A stainless drain valve sits behind a front panel 2 mm thick. This part closes the valve's front end, guides its spindle and holds the valve to the panel.

Datum: the panel's rear face, measured forwards.

- The valve body lies against the rear face. It has an M20 × 1.5 internal thread, open at the front and 13 mm deep behind the datum. Round the thread, a 25 mm spigot 1.8 mm long stands in the panel's 25.6 mm hole; a flat on each keeps the body from turning.
- The spindle is stainless, threaded M10 × 1.5, and must screw through this part.
- With the valve shut, a 15.8 mm shoulder on the spindle faces forwards, 16.5 mm behind the datum. It must be stopped after three turns of opening.
- Closing at 1 N·m thrusts this part forwards with about 500 N.
- It comes out from the front with a deep socket that passes over the spindle, through a 31 mm tunnel that ends 49 mm ahead of the datum.
- A seal further in keeps water away.

200 a year; the spindle is turned daily.

The spindle is stainless and turns every day, so its nut should be another metal: stainless on stainless tends to gall. Free-cutting brass C360 runs well against it and machines cleanly.

The part is turned from bar. An M20 × 1.5 thread screws into the valve body, and a 29 mm collar, 2 mm thick, lands on the panel's front face. Tightening it clamps panel and body together. A 3 mm relief behind the collar lets the thread run out, so the collar seats fully.

The inner end is 12 mm behind the datum. The spindle's shoulder starts at 16.5 mm, so it meets this end after 4.5 mm, exactly three turns of 1.5 mm.

The M10 thread runs the full 24 mm and spreads the 500 N thrust. In front, a milled hexagon, 19 mm across flats and 8 mm long, takes the deep socket. The collar passes the 31 mm tunnel with 1 mm all round.

CAD program (build123d, mm):

```python
"""Bonnet."""

from build123d import *

THICK = 2
BODY_D = 30
BONNET_M, BONNET_L, BONNET_AF, BONNET_HEAD, COLLAR_D, COLLAR_T = 20, 12, 19, 8, 29, 2
SPINDLE_M = 10
BONNET_END = THICK + COLLAR_T + BONNET_HEAD
RELIEF_W = 3
RELIEF_UNDER = 2.2
LOW = (Align.CENTER, Align.CENTER, Align.MIN)
CUT = Mode.SUBTRACT


def rod(d, z0, z1, mode=Mode.ADD):
    with Locations((0, 0, min(z0, z1))):
        Cylinder(d / 2, abs(z1 - z0), align=LOW, mode=mode)


def revolved(*profile):
    """A solid of revolution from (diameter, z) points."""
    with BuildPart() as solid:
        with BuildSketch(Plane.XZ):
            Polygon(*[(d / 2, z) for d, z in profile], align=None)
        revolve(axis=Axis.Z)
    return solid.part


def hexagon(af, z0, z1):
    with BuildPart() as solid:
        with BuildSketch(Plane.XY.offset(z0)):
            RegularPolygon(af / 2, 6, major_radius=False)
        extrude(amount=z1 - z0)
    return solid.part


def ring(outer, inner, length):
    with BuildPart() as piece:
        rod(outer, 0, length)
        rod(inner, 0, length, CUT)
    return piece.part


def bonnet_outline():
    """From the inner end to the hexagon."""
    return [(BONNET_M - 2, -BONNET_L), (BONNET_M, 1 - BONNET_L), (BONNET_M, THICK), (COLLAR_D, THICK), (COLLAR_D, THICK + COLLAR_T)]


def groove(root, z, wide):
    return Pos(0, 0, z) * ring(BODY_D, root, wide)


with BuildPart() as bonnet:
    add(revolved((0, -BONNET_L), *bonnet_outline(), (0, THICK + COLLAR_T)))
    add(groove(BONNET_M - RELIEF_UNDER, THICK - RELIEF_W, RELIEF_W), mode=CUT)
    add(hexagon(BONNET_AF, THICK + COLLAR_T, BONNET_END))
    rod(SPINDLE_M, -BONNET_L, BONNET_END, CUT)

result = bonnet.part
```
